Please design the right half of the pod and tail boom skin for a small electric aircraft, 100 a year. Datum: x right from the midplane, y forward from the wing's leading edge, z up from the landing skid's sole.

It meets its opposite half at x = 0, from the nose near y = 410 to y = −680. There it ends round, 38 mm outside, centred at z = 95; a key on the tail fitting fills the area behind y = −670 and below z = 83.
- Wing and its fairing: flat at z = 112, from y = −5 to −360.
- Hatch: its seam falls forward from y = −5 at 6.5°.
- Camera window: a flat plane through y = 396, z = 39, facing 40° below forward.
- Contents: a camera cradle 104 mm wide at y = 345, and packs 86 mm wide.
- Pitot tubes, two of 2.8 mm, enter at y = −26, z = 52.
- Cooling air needs 500 mm² near y = 250.

An inner frame takes landing loads. The skin sees air loads, sun and half of a 150 N bungee pull under the nose.

This skin must be light, smooth and fit for sunlight, while a frame inside carries the heavy loads. ASA sheet formed over a plug to a wall of 1 mm does that without costly tooling. The sheet must start at 2 mm, as forming stretches it: in the pod, 125 mm across the seam becomes about 215 mm round the section, which leaves 2 × 125 / 215 = 1.16 mm on average.

The split at the midplane leaves an open half. Its sides lean in by 1.5° from the seam, so it comes off the plug. Sections are full in the pod, 132 mm across both halves, to take the cradle and packs. They shrink to the 38 mm round at the tail.

A router then trims the edges. The seam stops 0.1 mm short of the midplane, to leave a glue line. The deck follows the wing plane and the sloping hatch seam, and the chin is cut flat for the window. A step at the tail receives the key, which stops the tail fitting from turning.

Two openings remain: a 44 × 14 mm slot, about 570 mm², for cooling air, and one of 14 × 10 mm for the pitot tubes.

CAD program (CadQuery, mm):

```python
"""Right shell."""

import math
import cadquery as cq

RIGHT = (1, 0, 0)
FAR = 1500
WING_Z = 112
ROUTED_R = 4.5
FAIRING_END = -360
ROWS = [(-680, 76, 114, 19, 2), (-600, 73, 116, 21, 2), (-480, 68, 121, 27, 2.1), (-360, 60, 127, 37, 2.3), (-250, 45, 131, 48, 2.6), (-150, 22, 133, 58, 2.8), (-50, 6, 132, 64, 3), (50, 3, 128, 66, 3), (200, 3, 120, 66, 3), (310, 8, 113, 63, 2.8), (410, 10, 111, 62, 2.7)]
DOME, WALL, DRAFT, BED = 85, 1, 1.5, 0.19  # BED: the bond line at formed faces
HATCH_Y = -5
HATCH_TILT = 6.5
STEP_Y, STEP_Z = -670, 83  # step in the shells' end, which clocks the tail block
CHIN_AT = (0, 396, 39)
CHIN_TILT = 40
CHIN = cq.Plane(origin=CHIN_AT, xDir=RIGHT, normal=(0, math.cos(math.radians(CHIN_TILT)), -math.sin(math.radians(CHIN_TILT))))
INLET_AT, INLET_SIZE = (250, 45), (44, 14)
PITOT_AT = (82, -6, 52)
PITOT_HOLE = (-26, 10)


def half_section(y, z0, z1, half, n):
    """One side of a section, a superellipse that leans in from the seam by the draft."""
    mid, high = (z0 + z1) / 2, (z1 - z0) / 2
    lean = math.tan(math.radians(DRAFT)) * half
    turns = [k * math.pi / 400 for k in range(401)]
    out = [abs(math.sin(t)) ** (2 / n) if 0 < k < 400 else 0 for k, t in enumerate(turns)]
    fine = [cq.Vector(half * r, y, mid + (high - lean * r) * math.copysign(abs(math.cos(t)) ** (2 / n), math.cos(t))) for t, r in zip(turns, out)]
    run = [0]
    for a, b in zip(fine, fine[1:]):
        run.append(run[-1] + (b - a).Length)
    points = [fine[0]]
    for k in range(1, 12):
        s = run[-1] * k / 12
        i = sum(d <= s for d in run) - 1
        points.append(fine[i] + (fine[i + 1] - fine[i]) * ((s - run[i]) / (run[i + 1] - run[i])))
    points.append(fine[-1])
    ways = [cq.Vector(way * half, 0, -lean).normalized() * (run[-1] / 12) for way in (1, -1)]
    return cq.Edge.makeSpline(points, tangents=ways, parameters=list(range(13)), scale=False)


def stations(inset, past):
    """ROWS, inset all round and closed by the dome, at even steps on curves that never overshoot them."""
    slope = lambda k, i: (ROWS[min(k + 1, len(ROWS) - 1)][i] - ROWS[max(k - 1, 0)][i]) / (ROWS[min(k + 1, len(ROWS) - 1)][0] - ROWS[max(k - 1, 0)][0])
    rows = [(r[0], *(r[i] + way * inset * math.hypot(1, slope(k, i)) for i, way in ((1, 1), (2, -1), (3, -1))), r[4]) for k, r in enumerate(ROWS)]
    rows[0] = (rows[0][0] - past, *(rows[0][i] - past * slope(0, i) for i in (1, 2, 3)), rows[0][4])
    y, z0, z1, half, n = rows.pop()
    for f in (1, 0.99, 0.97, 0.93, 0.87, 0.8, 0.7, 0.6, 0.5, 0.4, 0.3, 0.2, 0.1):
        mid, high = (z0 + z1) / 2, (z1 - z0) / 2
        rows.append((y - DOME + (DOME - inset) * math.sqrt(1 - f * f), mid - high * f, mid + high * f, half * f, n))
    steps = [math.hypot(b[0] - a[0], b[3] - a[3]) * (1 if b[0] > y - DOME else 0.4) for a, b in zip(rows, rows[1:])]
    rates = [[(v - u) / h for u, v in zip(a, b)] for a, b, h in zip(rows, rows[1:], steps)]
    slopes = [rates[0], *([2 * p * q / (p + q) if p * q > 0 else 0 for p, q in zip(a, b)] for a, b in zip(rates, rates[1:])), rates[-1]]
    out, count = [], 36
    for i in range(count):
        s, k = i * sum(steps) / (count - 1), 0
        while k < len(steps) - 1 and s > steps[k]:
            s, k = s - steps[k], k + 1
        t, h = s / steps[k], steps[k]
        out.append([(1 + 2 * t) * (1 - t) ** 2 * a + t * (1 - t) ** 2 * h * p + t * t * (3 - 2 * t) * b + t * t * (t - 1) * h * q for a, b, p, q in zip(rows[k], rows[k + 1], slopes[k], slopes[k + 1])])
    return out


def half_hull(inset=0, past=0, reach=0):
    """The fuselage's right half as a solid, inset from its outside; past lengthens it at the tail, and reach carries it on past the seam, with draft."""
    wires = []
    for row in stations(inset, past):
        curve = half_section(*row)
        top, low = curve.startPoint(), curve.endPoint()
        back = [low, low - cq.Vector(reach, 0, reach / 20), top - cq.Vector(reach, 0, -reach / 20), top] if reach else [low, top]
        wires.append(cq.Wire.assembleEdges([curve, *(cq.Edge.makeLine(a, b) for a, b in zip(back, back[1:]))]))
    return cq.Workplane(obj=cq.Solid.makeLoft(wires))


def seam_z(y):
    return WING_Z - (y - HATCH_Y) * math.tan(math.radians(HATCH_TILT))


def deck_cut():
    """What the hatch, the wing and the fairing take of the shell."""
    front, r = ROWS[-1][0] + 10, 7
    return (
        cq.Workplane("YZ", origin=(-1, 0, 0))
        .moveTo(front, seam_z(front))
        .lineTo(HATCH_Y, WING_Z)
        .lineTo(FAIRING_END + r, WING_Z)
        .tangentArcPoint((FAIRING_END, WING_Z + r), relative=False)
        .lineTo(FAIRING_END, 150)
        .lineTo(front, 150)
        .close()
        .extrude(101)
    )


def chin_cut():
    """What the window takes."""
    return cq.Workplane(CHIN).rect(200, 60).extrude(12)


def step_cut():
    """What the tail block's key takes."""
    end = ROWS[0][0] - 10
    return (
        cq.Workplane("YZ", origin=(-1, 0, 0))
        .moveTo(end, STEP_Z)
        .lineTo(STEP_Y - ROUTED_R, STEP_Z)
        .tangentArcPoint((STEP_Y, STEP_Z - ROUTED_R), relative=False)
        .lineTo(STEP_Y, STEP_Z - 20)
        .lineTo(end, STEP_Z - 20)
        .close()
        .extrude(101)
    )


def shell_openings():
    inlet = cq.Workplane("YZ").center(*INLET_AT).slot2D(*INLET_SIZE).extrude(100)
    pitot = cq.Workplane("YZ").center(PITOT_HOLE[0], PITOT_AT[2]).slot2D(PITOT_HOLE[1] + 4, PITOT_HOLE[1]).extrude(100)
    return [inlet, pitot]


def shell_blank():
    seam = cq.Workplane("YZ", origin=(-1, 0, 0)).rect(2 * FAR, 2 * FAR).extrude(1 + BED / 2)
    return (
        half_hull()
        .cut(half_hull(WALL, 1, 2))
        .cut(seam)
        .cut(deck_cut())
        .cut(chin_cut())
        .cut(step_cut())
    )


shell = shell_blank()
for opening in shell_openings():
    shell = shell.cut(opening)

result = shell
```
